- Base that joins the two supports of an overhead hose reel and spreads their load on a shelf.
- Datum: the point under the reel's centre; x fore and aft, z along the reel's axis toward its drive.
- Drive support: M10 bolts at x ±90, z 140. Other support: x ±150, z −140, with a foot 370 mm wide. The feet end 120 mm from the centre. The same bolts go on through a flat 4 mm steel shelf.
- On the drive side a cover hangs down to the base at z 231.
- Load: supports, drive and covers of about 40 kg, a reel of about 78 kg with its hose full, its axis 430 mm above the shelf, and a hose pull of 114 N, which leaves the reel's guide 800 mm above it.
- Damp and washed down. 40 a year.

A 4 mm shelf bends easily under two narrow supports, so this plate stiffens it between them. It is S235, 4 mm thick, laser cut, with both long edges folded up to 32 mm. The lips stiffen it along the reel's axis, from one support to the other.

At 400 mm wide it takes the 370 mm foot between the lips. It runs from z −205 to 231, where it meets the cover's lower edge. The hose pull tips the reel with 114 × 0.8 = 91 Nm, or about 510 N on the bolts 180 mm apart, which is little for M10.

The plate is left whole between the feet. A 300 × 190 mm window there would take out about 1.8 kg, but the shelf is closed beneath it, so the window would be a pocket 4 mm deep that holds about 0.2 litres of wash water against the cut edges. On the whole plate the water can run off past the feet to the open ends. The four 11 mm holes let shared bolts clamp support, base and shelf together. The plate is powder coated.

CAD program (OpenSCAD, mm):

```openscad
// Reel foot. The origin lies on the reel's axis, 430 above the brief's datum; y points up, and the plate's underside is at y = -430.

$fn = 96;

PLATE = 4;
CLEAR_10 = 11;  // clearance hole for M10
PORTAL_TOP = 1275;
SUPPORT = 172;  // inner faces of the two supports
SUPPORT_OUT = SUPPORT + PLATE;
SUPPLY_AT = [288, -150, 1705];
SUPPLY_FLOOR = PORTAL_TOP + PLATE - SUPPLY_AT[2];
SIDE_POST_L = 55;
SIDE_OUT = SUPPORT_OUT + SIDE_POST_L;
FOOT_HALF = 200;
FOOT_Z = [-205, SIDE_OUT];
FOOT_LIP = 32;
FOOT_BOLTS = [[90, 140], [-90, 140], [150, -140], [-150, -140]];
eps = 0.01;

function bend_radius(t) = ceil(2.5 * t) / 2;

// A rectangle from bottom to top, with its two lower corners rounded.
module trough(half, bottom, top, r) {
    hull() {
        for (side = [-1, 1])
            translate([side * (half - r), bottom + r])
                circle(r);
        translate([-half, top - 1])
            square([2 * half, 1]);
    }
}

// The section of a sheet t thick, folded up at both sides.
module folded(t, half, bottom, lip) {
    difference() {
        trough(half, bottom, bottom + lip, bend_radius(t) + t);
        trough(half - t, bottom + t, bottom + lip + eps, bend_radius(t));
    }
}

// Holes along y through the plate, at points of x and z.
module holes(d, points, bottom) {
    for (p = points)
        translate([p[0], bottom - eps, p[1]])
            rotate([-90, 0, 0])
                cylinder(d = d, h = PLATE + 2 * eps);
}

// Whole between the feet: over the closed shelf, a window would hold wash water.
module reel_foot() {
    low = SUPPLY_FLOOR - PLATE;
    difference() {
        translate([0, 0, FOOT_Z[0]])
            linear_extrude(FOOT_Z[1] - FOOT_Z[0])
                folded(PLATE, FOOT_HALF, low, FOOT_LIP);

        holes(CLEAR_10, FOOT_BOLTS, low);
    }
}

reel_foot();
```
